Four cables run from a lifting platform down to a fixed chassis, in a hanging U that rolls as the platform moves 60 mm. This part leads them out from the platform and starts them straight down.
- Datum: the platform's centre and its flat underside. All positions lie along one ray.
- On this ray the platform ends at 256 mm, and the guard round its rim at 258 mm.
- Two M5 threads in the underside, at 215 and 240 mm.
- The cables, 4 to 6 mm thick, hang side by side at 300, 309, 318 and 327 mm, with their centres 12 mm to one side of the ray.
- They must be held upright until at least 85 mm below the underside, and must not swing into the platform.
- Free room out to 350 mm, and 180 mm down.
- Load: the cables' own weight and drag.
- 300 a year.

The load is almost nothing, so stiffness and a cheap shape matter. One piece of 3 mm DC01 sheet, laser-cut and bent once, covers both jobs.

The flat part runs from 201 to 338 mm. It lies against the underside up to the platform's edge at 256 mm, takes the two M5 screws there, and stands out 82 mm beyond. At its outer end a web, 49 mm wide, is bent down to 95 mm. The web's face is 15 mm to the side of the ray, so a 6 mm cable with its centre at 12 mm just lies on it. The 49 mm spans all four cables and leaves room for tie holes on both sides.

Four holes near the web's lower end take two ties, the last about 87 mm down, so the cables leave it upright. A single hole in the flat part takes another tie, where the cables gather before they turn down.

CAD program (CadQuery, mm):

```python
"""Cable arm. The carrier's cables are tied under it and down its web, from which they hang in their loop."""

import cadquery as cq

CLEAR = {3: 3.4, 4: 4.5, 5: 5.5, 6: 6.6, 8: 9, 10: 11, 12: 13.5}
STOUT = 3
CABLE_ARM_HOLES = (215, 240)
CABLE_ARM_R = 338
CABLE_ARM_DROP = 95
LOOP_SIDE = -12
LOOP_WEB_W = 49

side, half = LOOP_SIDE - 3 - STOUT / 2, LOOP_WEB_W / 2
edge = side + 1.5 * STOUT
start = CABLE_ARM_HOLES[0] - 14
inside, outside = side + STOUT / 2, side - STOUT / 2

plate = (
    cq.Workplane("XY", origin=(start, edge, -STOUT))
    .box(CABLE_ARM_R - start, 14 - edge, STOUT, centered=False)
    .edges("|Z and >Y")
    .fillet(10)
    .edges("|Z and <X and <Y")
    .fillet(4)
)

# a strip folded square, down into the web
web = (
    cq.Workplane("YZ", origin=(CABLE_ARM_R, 0, 0))
    .polyline([
        (0, 0),
        (outside, 0),
        (outside, -CABLE_ARM_DROP),
        (inside, -CABLE_ARM_DROP),
        (inside, -STOUT),
        (0, -STOUT),
    ])
    .close()
    .extrude(-2 * half)
    .edges(cq.selectors.NearestToPointSelector((CABLE_ARM_R - half, inside, -STOUT)))
    .fillet(STOUT)
    .edges("|X and <Y and >Z")
    .fillet(2 * STOUT)
)

part = plate.union(web)
part = (
    part.copyWorkplane(cq.Workplane("XY"))
    .pushPoints([(r, 0) for r in CABLE_ARM_HOLES])
    .hole(CLEAR[5])
)
# for a cable tie, and two more on the web
part = (
    part.copyWorkplane(cq.Workplane("XY"))
    .pushPoints([(CABLE_ARM_R - half - 50, 0)])
    .hole(CLEAR[5])
)
part = (
    part.copyWorkplane(cq.Workplane("XZ", origin=(CABLE_ARM_R - half, outside, 16 - CABLE_ARM_DROP)))
    .rarray(LOOP_WEB_W - 12, 16, 2, 2)
    .hole(CLEAR[5])
)

result = part
```
